In a steering servo's gear train, this toothed shaft stands directly above the motor shaft. It receives torque from a wheel fixed to its lower part and drives the next wheel.

Datum: thrust face of the lower bush, heights in mm.

- Lower bush from 0 to −1.8; the motor shaft ends at −3.1
- Upper bush thrust face at 5.05; its hole ends at 7.4
- Bush bores 2.00, closing by up to 0.015 when fitted; keep 0.010 play
- Wheel it carries: hub web from 0.3 to 2.3, fitted from below
- Wheel it drives: 45 teeth, module 0.3, 20°, shift −0.4, face 2.6 to 4.6, axis 8.7 away
- 0.17 N m at stall, 2,540 rpm unloaded, about 60 N on the upper bush
- End play about 0.15; greased
- Yearly need: 2,000

Teeth, a wheel's seat and two bearings have to share about 10 mm of height, so pinion and journals are one piece of 42CrMo4.

The mating wheel and centre distance call for 13 teeth with a shift of +0.4, which also avoids undercut. The teeth run from 0.3 to 4.6 mm. Over the lowest 2.0 mm they are turned down to 4.1 mm and fit a matching hole in the wheel's hub, so flanks carry the torque. The full teeth above are the hub's stop.

Flank pressure at stall is about 1,700 MPa by Hertz, so the piece is hardened and its journals ground. They measure 1.975 mm: the bush's 2.00 less 0.015 of closing and 0.010 of play. The lower one ends 1.0 mm above the motor shaft. A 3.3 mm collar at each end takes thrust and leaves 0.15 mm of end play.

The part in build123d (millimetres):

```python
"""Second pinion. Here z counts from the servo's underside; the brief's datum, the lower bush's thrust face, is at z = 17.1."""

import math
from build123d import *

PINION_2 = (0.3, 13, 0.4, 0.01)
PRESSURE_ANGLE = 20
WHEEL_1_W, WHEEL_2_W, WHEEL_3_W, OUTPUT_W = 1.0, 1.4, 2.0, 3.6
GEAR_GAP = 0.3
BUSH_BORE = 2.0
JOURNAL_PLAY = 0.01
BUSH_CLOSURE = 0.015  # a bush's bore closes by up to this as it is pressed in; the journals are ground that much smaller, and keep their play
JOURNAL_L, JOURNAL_TIP, JOURNAL_FILLET, COLLAR_D, COLLAR_T = 2.1, 0.3, 0.2, 3.3, 0.3  # the collars are the thrust faces
BUSH_FLANGE_T = 0.3


def pitch_d(gear):
    return gear[0] * gear[1]


def tip_d(gear):
    return gear[0] * (gear[1] + 2 + 2 * gear[2])


def root_d(gear):
    return gear[0] * (gear[1] - 2.5 + 2 * gear[2])


NEST_Z = 12.4
POST_Z = 16.8
WHEEL_1_Z = NEST_Z + BUSH_FLANGE_T
PINION_1_L = WHEEL_1_W + GEAR_GAP + WHEEL_2_W
PINION_3_Z = WHEEL_1_Z + PINION_1_L + COLLAR_T
OUTPUT_Z = PINION_3_Z + 0.1
WHEEL_3_Z = OUTPUT_Z + OUTPUT_W + GEAR_GAP
GEARS_TOP = WHEEL_3_Z + WHEEL_3_W
PINION_2_Z = POST_Z + BUSH_FLANGE_T + COLLAR_T
HUB_TOP = WHEEL_3_Z - GEAR_GAP


def tan(degrees):
    return math.tan(math.radians(degrees))


def polar(radius, degrees):
    return radius * math.cos(math.radians(degrees)), radius * math.sin(math.radians(degrees))


def level(z):
    return Plane.XY.offset(z)


def half_section(points):
    """A turned piece's half section, from (diameter, z) corners."""
    with BuildSketch(Plane.XZ) as section:
        with BuildLine():
            Polyline([(d / 2, z) for d, z in points], close=True)
        make_face()
    return section.sketch


def half_tooth(gear, radius):
    """Half the angle that an involute tooth fills at this radius."""
    module, _, shift, thinning = gear
    involute = lambda a: math.tan(a) - a
    base = pitch_d(gear) / 2 * math.cos(math.radians(PRESSURE_ANGLE))
    thickness = module * (math.pi / 2 + 2 * shift * tan(PRESSURE_ANGLE)) - thinning
    return math.degrees(thickness / pitch_d(gear) + involute(math.radians(PRESSURE_ANGLE)) - involute(math.acos(min(1, base / radius))))


def gear_outline(gear, outside=None, inside=None, thinner=0.0):
    """Involute teeth with rounded roots, the first one on +x; outside and inside cut them short."""
    tip, root, step = (outside or tip_d(gear)) / 2, (inside or root_d(gear)) / 2, 360 / gear[1]
    foot = root if inside else root + 0.36 * gear[0]
    flank = [(r, half_tooth(gear, r) - math.degrees(thinner / 2 / r)) for r in (foot, 0.55 * foot + 0.45 * tip, tip)]
    foot_angle, tip_angle = flank[0][1], flank[-1][1]
    arcs = [[(r, side * a) for r, a in flank] for side in (-1, 1)]
    arcs += [[(tip, -tip_angle), (tip, 0), (tip, tip_angle)], [(foot, foot_angle), (root, step / 2), (foot, step - foot_angle)]]
    face = Face(Wire([Edge.make_three_point_arc(*[polar(r, k * step + a) for r, a in arc]) for k in range(gear[1]) for arc in arcs]))
    return face if face.normal_at().Z > 0 else -face


def stub_d(pinion):
    """A pinion's teeth are turned down to this where they sit in its wheel."""
    return round(pitch_d(pinion) + 0.7 * pinion[0], 1)


def pinion_teeth(gear, bottom, top, stub_z, stub_l):
    """A pinion's teeth run on as stubs into its wheel"""
    with BuildPart() as part:
        extrude(level(bottom) * gear_outline(gear), top - bottom)
        with BuildSketch(level(stub_z)):
            Circle(tip_d(gear))
            Circle(stub_d(gear) / 2, mode=Mode.SUBTRACT)
        extrude(amount=stub_l, mode=Mode.SUBTRACT)
    return part.part


def journal(z, way):
    """A thrust collar on the teeth's face at z and the journal beyond it, upward (way 1) or downward, as (diameter, z) corners."""
    d, end = BUSH_BORE - BUSH_CLOSURE - JOURNAL_PLAY, COLLAR_T + JOURNAL_L
    return [(across, z + way * out) for across, out in ((COLLAR_D, 0), (COLLAR_D, COLLAR_T), (d, COLLAR_T), (d, end - JOURNAL_TIP), (d - 2 * JOURNAL_TIP, end))]


teeth = pinion_teeth(PINION_2, PINION_2_Z, GEARS_TOP, PINION_2_Z, HUB_TOP - PINION_2_Z)
below = journal(PINION_2_Z, -1)
above = journal(GEARS_TOP, 1)

with BuildPart() as part:
    revolve(half_section([(0, below[-1][1]), *below[::-1], *above, (0, above[-1][1])]), Axis.Z)
    fillet([part.edges().filter_by_position(Axis.Z, z, z).sort_by(SortBy.LENGTH)[0] for _, z in (below[1], above[1])], JOURNAL_FILLET)
    add(teeth)

result = part.part
```
